Sound has to get out of the robot's ears while fingers stay off the loudspeakers. Design the cover for one ear; both sides take the same part, so 2,000 a year.

Measure from the flat floor of the ear's round well, outward along its axis. The well is 77 mm across at the floor, and the ring round it stands 5.5 mm high. A 50 mm loudspeaker sits in the middle, with a flange 2 mm above the floor. Three M3 screw heads, 5.7 mm across and 1.7 high, lie on a 60 mm circle at 90°, 210° and 330°. Rubber sockets for 3 mm pegs lie on a 62 mm circle at 30°, 150° and 270°, with 3.8 mm of depth; their collars, 7 mm across, stand 1 mm above the floor. The screws and the loudspeaker must be reachable again for service. Expect hands pressing on it.

Three pegs push into the rubber sockets, so the cover comes off without tools and cannot rattle against the well's side. Its bare rim may still buzz on the floor, where only the pegs' grip holds it down; if it does, thin felt tape goes under the rim. It is 74 mm across, 1.5 mm clear of the well all round.

A dome resists a pressing hand better than a flat disc, so the cover rises to 12 mm in the middle with a 2 mm wall. Its inside is then 10 mm above the well's floor in the middle, and clears the loudspeaker and the screw heads. The rim stands on the well's floor and takes the press there, so the pegs need not.

Sound passes through 109 holes of 2.2 mm, too small for a finger, on a square grid of 4.6 mm within 27.5 mm of the centre. They open about 17% of that area. All run parallel to the axis, and so do the pegs, so an ABS mould opens straight without slides. It is painted to match the ear.

The part in FreeCAD (millimetres):

```python
"""Ear cap."""

import math
import FreeCAD as App
import Part
from FreeCAD import Vector

DRAFT = math.tan(math.radians(1))


def polar(r, angle):
    return r * math.cos(math.radians(angle)), r * math.sin(math.radians(angle))


def circle_of(d, count, start=45):
    return [polar(d / 2, start + 360 * k / count) for k in range(count)]


EAR_CAP_D = 74
EAR_PEGS = circle_of(62, 3, 30)
GRILLE_PITCH, GRILLE_HOLE, GRILLE_R = 4.6, 2.2, 27.5
PEG_D = 3


def spun(*points):
    """A solid of revolution about z through corners (r, z)."""
    corners = [Vector(r, 0, z) for r, z in points]
    face = Part.Face(Part.makePolygon(corners + corners[:1]))
    return face.revolve(Vector(0, 0, 0), Vector(0, 0, 1), 360)


def push_peg(x, y, length):
    """A peg that is straight where its rubber socket grips it under z = 0, and drafted above."""
    r = PEG_D / 2
    peg = spun((0, -3.8), (r - 0.5, -3.8), (r, -2.8), (r, 0), (r + length * DRAFT / 1.6, length), (0, length))
    return peg.translated(Vector(x, y, 0))


def tangent_arc(start, end, tangent):
    """An arc that leaves start along the unit vector tangent, and its unit tangent at end."""
    chord = end - start
    along = chord / chord.Length
    to_middle = tangent + along
    middle = start + to_middle * (chord.Length / 2 / to_middle.dot(along))
    return Part.Arc(start, middle, end).toShape(), along * (2 * tangent.dot(along)) - tangent


r = EAR_CAP_D / 2
grid = [(i * GRILLE_PITCH, k * GRILLE_PITCH) for i in range(-6, 7) for k in range(-6, 7)]

crown_top, crown_end, edge_end = Vector(0, 0, 12), Vector(r - 4, 0, 8.4), Vector(r - 0.3, 0, 4.2)
lining_top, lining_end, corner_end = Vector(0, 0, 10), Vector(r - 4.4, 0, 6.4), Vector(r - 2.3, 0, 4)
crown, crown_tangent = tangent_arc(crown_top, crown_end, Vector(1, 0, 0))
edge, _ = tangent_arc(crown_end, edge_end, crown_tangent)
lining, lining_tangent = tangent_arc(lining_top, lining_end, Vector(1, 0, 0))
corner, _ = tangent_arc(lining_end, corner_end, lining_tangent)
rim = Part.makePolygon([edge_end, Vector(r, 0, 0), Vector(r - 2, 0, 0), corner_end])
axis_line = Part.makeLine(lining_top, crown_top)
profile = Part.Wire([crown, edge] + rim.Edges + [corner, lining, axis_line])
cap = Part.Face(profile).revolve(Vector(0, 0, 0), Vector(0, 0, 1), 360)

cap = cap.fuse([push_peg(x, y, 7.5) for x, y in EAR_PEGS])
cap = cap.cut([Part.makeCylinder(GRILLE_HOLE / 2, 15, Vector(x, y, 0))
               for x, y in grid if math.hypot(x, y) < GRILLE_R])

result = cap
Part.show(result)
```
